Behind the scrubbing rollers of our floor robot, grit and splinters fly out through two windows in the hood's rear wall at up to 6 m/s. Please design what catches them and drops them into the bin.

Measure back from the hood's rear face and up from the floor:
- The windows run from 75 to 140 high and reach 386 to either side of the centre. The hood's top is at 153.
- The bin hangs behind the hood. Its open top lies from 1 to 12 back, with its rim at 95. It is lifted by 3.5 before it is drawn out sideways, and must pass under your piece.
- The rear tyres' inner faces are 810 apart.
- The axle's front face is 139 back.

The hood is stainless sheet. Everything is wet with detergent. 200 a year.

The debris is light, so the sheet only has to resist dents and detergent: 1.52 mm stainless 304, which welds to the hood. One laser-cut strip with one square bend makes it.

The upper leg is 30 mm and the lower one 37. Its edge is welded to the hood at 146, above the windows, with the whole piece tilted down by 25°. The upper leg then slopes away from the hood, and the lower leg comes back toward it, so what hits it is led down and inward.

The lower edge ends about 100 above the floor and some 11 mm behind the hood, at the rear edge of the bin's narrow mouth. The lifted rim reaches 98.5, so the bin passes with just over a millimetre. That gap is tight, and the weld jig must hold it.

The steel alone wouldn't catch everything: with the bin down, its rim is at 95, and grit would fly out through the slit of 5 mm between the rim and the baffle. A lip of soft 1 mm EPDM, 780 x 28 mm, closes the slit. It lies along the lower leg's rear face and reaches 8 mm past the leg's edge, so it ends about 2.5 below the rim, inside the mouth.

That face looks downward, and a lip held by rivets alone would sag out of the mouth between them. A stainless strap of 780 x 12 x 1.5 mm therefore clamps it, with the strap's lower edge 8 mm above the leg's. Eight 3.2 mm stainless blind rivets, 108 apart, hold both through 3.3 mm holes, and are set after the baffle is welded to the hood. Below the strap the lip is cut across every 5 mm. The bin's ends must pass through it when the bin is drawn out, and narrow fingers bend aside one by one where a whole lip would snag.

The model has the holes; the lip and the strap are flat strips, cut and punched to these sizes.

At 790 mm long the baffle covers the windows by 9 mm at each end and clears each tyre by 10. The lip is 5 mm shorter at each end, to hang between the bin's ends, and still covers the windows by 4.

The model, in FreeCAD:

```python
"""Throw baffle, drawn before its tilt: x along the hood, y back from it, z up, with the upper corner of the welded edge at y = z = 0."""

import FreeCAD as App
import Part
from FreeCAD import Vector

G16 = 1.52
THIN_R = 1.6
BIN = (790, 61, 70)
BAFFLE = (30, 37)
RIVETS, RIVET_PITCH, RIVET_HOLE, RIVET_UP = 8, 108, 3.3, 14  # they hold the rubber lip and its strap, so far above the lower edge


def fillet_bend(solid, y, z, radius):
    """Round the edge along x that passes through y, z."""
    edges = [e for e in solid.Edges if e.CenterOfMass.distanceToPoint(Vector(0, y, z)) < 0.001]
    return solid.makeFillet(radius, edges)


t = G16
r = THIN_R
length = BIN[0]

points = [
    (BAFFLE[0], -BAFFLE[1]),
    (BAFFLE[0], 0),
    (0, 0),
    (0, -t),
    (BAFFLE[0] - t, -t),
    (BAFFLE[0] - t, -BAFFLE[1]),
]
profile = Part.makePolygon([Vector(-length / 2, y, z) for y, z in points + points[:1]])
p = Part.Face(profile).extrude(Vector(length, 0, 0))
p = fillet_bend(p, BAFFLE[0], 0, r + t)
p = fillet_bend(p, BAFFLE[0] - t, -t, r)

holes = [
    Part.makeCylinder(
        RIVET_HOLE / 2,
        2 * t,
        Vector((i - (RIVETS - 1) / 2) * RIVET_PITCH, BAFFLE[0] - 1.5 * t, RIVET_UP - BAFFLE[1]),
        Vector(0, 1, 0),
    )
    for i in range(RIVETS)
]

result = p.cut(holes)
Part.show(result)
```
